A car's wiper arm is turned by this shaft, which a lever swings through 84° from below. Heights are from the lever's upper face.

- The lever is 4 mm thick, of S355 steel, with a 10 mm hole. The joint must never slip or loosen.
- Two one-piece bronze bushes of 12 mm bore stand at 1.7 to 13.7 mm and at 49.5 to 61.5 mm. The shaft enters them from below, with the lever already on it. Between the lever and the lower bush lie a wave washer, 0.7 mm high as fitted, and a 1 mm washer.
- Above them lie an O-ring and a washer, whose top face is at 65.7 mm. The shaft must be held up there against a pull.
- The arm has a 1:3 conical seat, 11.6 mm wide at 69.7 mm and 8.6 mm wide 9 mm higher. An M8 nut draws it down.
- Torque: up to 74 N m with the blade frozen.
- Wet and salty above the seal; 1 million wipes. 100,000 needed a year.

Everything above the foot must pass a 12 mm bush, so the diameters only fall towards the tip: an 11.96 mm journal, the cone from 11.6 to 8.6 mm, then an M8 thread 12 mm long. That order also suits cold heading. I use bolt steel 23MnB4, headed, with rolled thread and knurls, a ground journal and zinc plating.

The cone has 24 grooves, 0.25 mm deep, that bite into the arm. The foot has a knurl of 48 teeth, 0.25 mm deep: 10.5 mm across the crests and, like the lever's hole, 10 mm across the roots. This hardened knurl cuts into the lever, and the foot's soft end is riveted to a 13 mm head, so torque and pull have separate holds. The teeth press on the lever with 74,000 / 5 / (48 × 0.25 × 4) = 308 MPa, where S355 yields at 355 MPa. A foot only 10.04 mm across would bite 0.02 mm a side, and even 48 teeth would then press with 3,850 MPa.

A groove 11 mm in diameter and 1.1 mm wide, just over the washer, takes a 1 mm round-wire ring. With a frozen blade it sees 283 MPa of shear, and the foot, at the shoulder, 16 × 74,000 / (π × 10³) = 377 MPa. Both are high and need a torque test. They also need the shaft hardened and tempered to class 10.9, all but its soft end: 377 MPa of shear asks for a yield point of 377 × √3 = 653 MPa, which the steel lacks as headed, and class 10.9 gives 940 MPa.

The part in FreeCAD (millimetres):

```python
"""Left spindle."""

import FreeCAD as App
import Part
from FreeCAD import Vector

COLUMN_TOP = 31
COLUMN_FOOT = -32
SPINDLE_D, CONE_D, CONE_LENGTH, CONE_TIP, SERRATIONS = 12, 11.6, 9, 8.6, 24  # the wiper arm's 1:3 cone passes the bushes; its knurl is rolled in narrow bands
THREAD_D, THREAD_PITCH, THREAD_LENGTH = 8, 1.25, 12  # ISO metric M8, for the arm's nut
CONE_ABOVE = 5
FOOT_D, FOOT_HEAD_D, RIVET_HEIGHT = 10, 13, 1.5  # its hardened knurl cuts into the lever, and it is riveted
KNURL_TEETH, KNURL_DEPTH = 48, 0.25  # they stand out from FOOT_D, deep enough for the lever to bear the torque
SHIM_T, RING_WIRE = 1, 1
WAVE_GAP = 0.7
RUNNING = 0.04  # play on a diameter
LEVER_T = 4
LEVER_Z = COLUMN_FOOT - SHIM_T - WAVE_GAP
RING_HEIGHT = COLUMN_TOP + SHIM_T - LEVER_Z
THREAD_BLANK_D = THREAD_D - 0.65 * THREAD_PITCH


def threaded_end(neck, tip):
    """A rolled thread that stops a pitch short of its shoulder."""
    r, blank = THREAD_D / 2, THREAD_BLANK_D / 2
    return [(blank, neck), (blank, neck + THREAD_PITCH), (r, neck + THREAD_PITCH + 0.4), (r, tip - 0.8), (r - 0.8, tip), (0, tip)]


def polygon_face(points):
    return Part.Face(Part.makePolygon(points + points[:1]))


r, cone, groove = (SPINDLE_D - RUNNING) / 2, COLUMN_TOP + CONE_ABOVE - LEVER_Z, (SPINDLE_D - RING_WIRE) / 2
foot = FOOT_D / 2 + KNURL_DEPTH  # to the knurl's crests
neck = cone + CONE_LENGTH
tip = neck + THREAD_LENGTH

profile = [
    (0, -LEVER_T - RIVET_HEIGHT), (FOOT_HEAD_D / 2, -LEVER_T - RIVET_HEIGHT), (FOOT_HEAD_D / 2, -LEVER_T), (foot, -LEVER_T), (foot, 0),
    (r, 0), (r, RING_HEIGHT), (groove, RING_HEIGHT), (groove, RING_HEIGHT + RING_WIRE + 0.1), (r, RING_HEIGHT + RING_WIRE + 0.1),
    (r, cone - 1), (CONE_D / 2, cone), (CONE_TIP / 2, neck), *threaded_end(neck, tip),
]
spindle = polygon_face([Vector(x, 0, z) for x, z in profile]).revolve(Vector(0, 0, 0), Vector(0, 0, 1), 360)

flank = Vector((CONE_TIP - CONE_D) / 2, 0, CONE_LENGTH)
flank.normalize()
inward = Vector(-flank.z, 0, flank.x)
start = Vector(CONE_D / 2, 0, cone) + flank * 0.5
serration = polygon_face([
    start + inward * 0.25,
    start - inward * 0.2 + Vector(0, -0.45, 0),
    start - inward * 0.2 + Vector(0, 0.45, 0),
]).extrude(flank * CONE_LENGTH)
serrations = [
    serration.rotated(Vector(0, 0, 0), Vector(0, 0, 1), i * 360 / SERRATIONS)
    for i in range(SERRATIONS)
]

# the grooves between the teeth of the foot's knurl
knurl_groove = polygon_face([
    Vector(foot - KNURL_DEPTH, 0, -LEVER_T),
    Vector(foot + 0.05, -KNURL_DEPTH - 0.05, -LEVER_T),
    Vector(foot + 0.05, KNURL_DEPTH + 0.05, -LEVER_T),
]).extrude(Vector(0, 0, LEVER_T))
knurl_grooves = [
    knurl_groove.rotated(Vector(0, 0, 0), Vector(0, 0, 1), i * 360 / KNURL_TEETH)
    for i in range(KNURL_TEETH)
]

result = spindle.cut(serrations).cut(knurl_grooves)
Part.show(result)
```
